Design the rocking arm that joins two swivel casters at the front of a low AGV. Measure from the pivot axis, which runs lengthwise at mid-width. A boss of 50 diameter is welded in there. The casters' mounting plates, 129 across the vehicle, are centred 220 to each side, with their tops 60 above the axis; the arm is welded onto them.

It swings 3° each way. Below is a steel pad, 60 under the axis, where it must stop hard. Rubber buffers of 40 diameter, 100 to each side and 48 under the axis, should be met about halfway. The covers are 168 above.

Each caster carries up to 3.6 kN and can trail 28 outward. As it swivels, its wheels sweep a radius of 86 about the plate's middle, from the ground to 2 under the pivot axis. At a sill it also pushes back with 2.3 kN, lengthwise. One per vehicle, 200 vehicles a year.

The push at a sill acts square to the arm, so thickness matters as much as depth. I cut it from 25 mm S355 plate by laser.

The neck, where the arm climbs over the caster, is about 52 deep. Its middle is 108 from the caster, or 136 with the caster trailing outward. Vertical bending is 3600 × 136 / (25 × 52² / 6) = 43 MPa, and sideways bending 2300 × 108 / (52 × 25² / 6) = 46 MPa. Twist comes on top, so I keep well below the yield of 345. The inner corner has a radius of 25, and the arm stands up to 65 above the caster plate's level near the weld's end.

The underside does the stopping. A flat 45 below the axis meets the buffer's outer edge at 3 / 120, about 1.5°. Heels 65 from the axis stand 3.3 over the pad, and land at 3°. Two 46 mm holes beside the boss save weight.

The model, in build123d:

```python
"""Beam arm."""

import math
from build123d import *

THICK = 12
HEAVY = 20
FLOOR = 30  # top of the base plate
PLAY = 0.2
PIVOT_Z = 102
ROCK = 3
FRONT_CASTER_X = 220
CASTER_H = 150
BELLY = 45
BELLY_L = 122
HEEL_L = 65
BOSS_D = 50
PAD_TOP = FLOOR + THICK
SIDES = (1, -1)
CUT = Mode.SUBTRACT


def tan(degrees):
    return math.tan(math.radians(degrees))


ARM_OVER_CASTER = CASTER_H + THICK - PIVOT_Z
ARM_T, ARM_BACK, ARM_TIP = 25, 36, 20  # thickness, height beside the pivot and depth at the ends
NECK_DEPTH = 72
HEEL = (PIVOT_Z - PAD_TOP) / math.cos(math.radians(ROCK)) - HEEL_L * tan(ROCK)
BELLY_HALF = [(HEEL_L, -HEEL), (HEEL_L + 10, -BELLY, 8), (BELLY_L, -BELLY)]
BEAM_HOLES = [(s * 76, 0, 46) for s in SIDES]


def mirrored(half):
    return [(-x, *rest) for x, *rest in half[::-1]]


def arm(outline, holes):
    """Drawn flat about its pivot; a corner's third number is its radius."""
    with BuildPart() as plate:
        with BuildSketch() as side:
            Polygon(*[corner[:2] for corner in outline], align=None)
            for x, y, radius in (corner for corner in outline if len(corner) == 3):
                fillet(side.vertices().sort_by_distance((x, y))[0], radius)
            Circle(BOSS_D / 2 + HEAVY)
            fillet([v for v in side.vertices() if v.Y > 0 and abs(v.center().length - BOSS_D / 2 - HEAVY) < 0.01], 12)
            Circle((BOSS_D + PLAY) / 2, mode=CUT)
            for x, y, d in holes:
                with Locations((x, y)):
                    Circle(d / 2, mode=CUT)
        extrude(amount=ARM_T / 2, both=True)
    return plate.part


half = [*BELLY_HALF, (BELLY_L, ARM_OVER_CASTER, 25), (FRONT_CASTER_X + 30, ARM_OVER_CASTER), (FRONT_CASTER_X + 30, ARM_OVER_CASTER + ARM_TIP),
        (FRONT_CASTER_X - 80, ARM_OVER_CASTER + NECK_DEPTH, 40), (30, ARM_BACK, 40)]

result = arm(half + mirrored(half), BEAM_HOLES)
```
